The camera cradle of an inspection gantry hangs between two side carriers, and this is the carrier. It spans the 250 mm between two uprights of 40 x 40 mm slot 10 profile. Fitters set its height once, anywhere in a 200 mm range, and it must then hold level.

Measure from the middle of its span. On top, in the middle, stands a pivot block with a foot 100 x 25 mm and two M6 screws 80 mm apart along the span. The cradle's axis is 36 mm above that face. At each end a flat plate laps the outer faces of carrier and upright. The plate's M8 holes on the carrier's side are 105 mm from the middle, one 22.5 mm above the carrier's centreline and one 22.5 mm below. A bracket with 40 mm legs sits under each end.

A fitter may lean on the cradle with 150 N, nearly all of it on one carrier, or turn the clamped cradle with 15 N m. Build 300 a year.

Everything on this carrier bolts to a face: the pivot block on top, plates outside, brackets below. I use a two-cell slot 10 profile, 90 x 40 mm, in 6063-T6, sawn to 250 mm, drilled and anodised black.

It is 40 mm thick like the uprights, so the outer faces are flush and the joining plates lie flat on both. The two slots in each broad side are 45 mm apart, to suit the plates' holes. With two fixings one above the other, an end resists turning when somebody leans on the cradle; a single slot would leave each plate hanging on one screw.

Four Ø11 holes take bought quick connectors, two at each end, 25 mm in and on the slots' centrelines. Their anchors hook into the uprights' slots, where they can slide until the height is set. The holes run level through the 40 mm thickness, so they miss the top slot that holds the pivot block.

The part in FreeCAD (millimetres):

```python
"""Side carrier, drawn on end: the span runs along z, with its middle at the origin; x is the height and y the thickness."""

import math

import FreeCAD as App
import Part
from FreeCAD import Vector

PROFILE, PROFILE_R, PROFILE_BORE = 40, 2, 10
PROFILE_WALL, PROFILE_CELL, CELL_R = 2, 6, 1
SLOT_MOUTH, SLOT_LIP, SLOT_CAVITY, SLOT_SHOULDER, SLOT_FLOOR, SLOT_DEPTH = 10.2, 6, 20, 8.5, 12, 12.5
SLOT_STEP_W, SLOT_STEP_H = 13, 1.2
HALF = PROFILE / 2
CONNECTOR_D, CONNECTOR_AT = 11, 25
DEPTH = 330
TIE_L = DEPTH - 2 * PROFILE
CARRIER_SLOTS = 45
SIDES = (-1, 1)


def both_sides(half):
    """An outline from its right half, which is listed upward."""
    return [*half, *[(-x, y) for x, y in reversed(half)]]


def polygon(points):
    """A flat face from its corners."""
    return Part.Face(Part.makePolygon([Vector(x, y, 0) for x, y in [*points, points[0]]]))


def rounded_rectangle(width, height, radius, x=0, y=0):
    """A flat face with rounded corners, centred on x, y."""
    arcs = []
    for k, (sx, sy) in enumerate([(1, 1), (-1, 1), (-1, -1), (1, -1)]):
        centre = Vector(x + sx * (width / 2 - radius), y + sy * (height / 2 - radius), 0)
        circle = Part.Circle(centre, Vector(0, 0, 1), radius)
        arcs.append(Part.ArcOfCircle(circle, k * math.pi / 2, (k + 1) * math.pi / 2).toShape())
    edges = []
    for k, arc in enumerate(arcs):
        edges += [Part.makeLine(arcs[k - 1].Vertexes[-1].Point, arc.Vertexes[0].Point), arc]
    return Part.Face(Part.Wire(edges))


def profile_section(cells=1, pitch=PROFILE):
    """Slot 10 profile, 40 thick, of one or two cells along x."""
    slot = both_sides([(SLOT_FLOOR / 2, -SLOT_DEPTH), (SLOT_CAVITY / 2, -SLOT_SHOULDER), (SLOT_CAVITY / 2, -SLOT_LIP), (SLOT_MOUTH / 2, -SLOT_LIP),
                       (SLOT_MOUTH / 2, -SLOT_STEP_H), (SLOT_STEP_W / 2, -SLOT_STEP_H), (SLOT_STEP_W / 2, 0)])
    middles = [pitch * (k - (cells - 1) / 2) for k in range(cells)]
    corner = PROFILE_CELL + (pitch - PROFILE) / 2
    cuts = []
    for x, y, angle in [*[(x, s * HALF, 90 - 90 * s) for x in middles for s in SIDES], *[(s * pitch * cells / 2, 0, -90 * s) for s in SIDES]]:
        face = polygon(slot)
        face.Placement = App.Placement(Vector(x, y, 0), App.Rotation(Vector(0, 0, 1), angle))
        cuts.append(face)
    for x in middles:
        cuts.append(Part.Face(Part.Wire(Part.makeCircle(PROFILE_BORE / 2, Vector(x, 0, 0)))))
    for sx in SIDES:
        for sy in SIDES:
            cuts.append(rounded_rectangle(corner, PROFILE_CELL, CELL_R,
                                          sx * (pitch * cells / 2 - PROFILE_WALL - corner / 2),
                                          sy * (HALF - PROFILE_WALL - PROFILE_CELL / 2)))
    if cells == 2:
        neck, belly = (pitch - SLOT_CAVITY) / 2 - PROFILE_WALL, (pitch - PROFILE) / 2 + SLOT_DEPTH
        waist, top = SLOT_FLOOR / 2, HALF - PROFILE_WALL
        knee = waist + belly - neck
        cuts.append(polygon(both_sides([(neck, -top), (neck, -knee), (belly, -waist), (belly, waist), (neck, knee), (neck, top)])))
    return rounded_rectangle(pitch * cells, PROFILE, PROFILE_R).cut(cuts)


def barrel_holes(length, ends=SIDES, cores=(0,)):
    """Where the connectors' holes enter a profile's +y face."""
    return [Vector(x, HALF, s * (length / 2 - CONNECTOR_AT)) for s in ends for x in cores]


CARRIER_HOLES = barrel_holes(TIE_L, cores=[s * CARRIER_SLOTS / 2 for s in SIDES])
length = TIE_L
cells = 2
pitch = CARRIER_SLOTS
holes = CARRIER_HOLES

section = profile_section(cells, pitch).translated(Vector(0, 0, -length / 2))
part = section.extrude(Vector(0, 0, length))
for spot in holes:
    part = part.cut(Part.makeCylinder(CONNECTOR_D / 2, PROFILE, spot, Vector(0, -1, 0)))

result = part.removeSplitter()
Part.show(result)
```
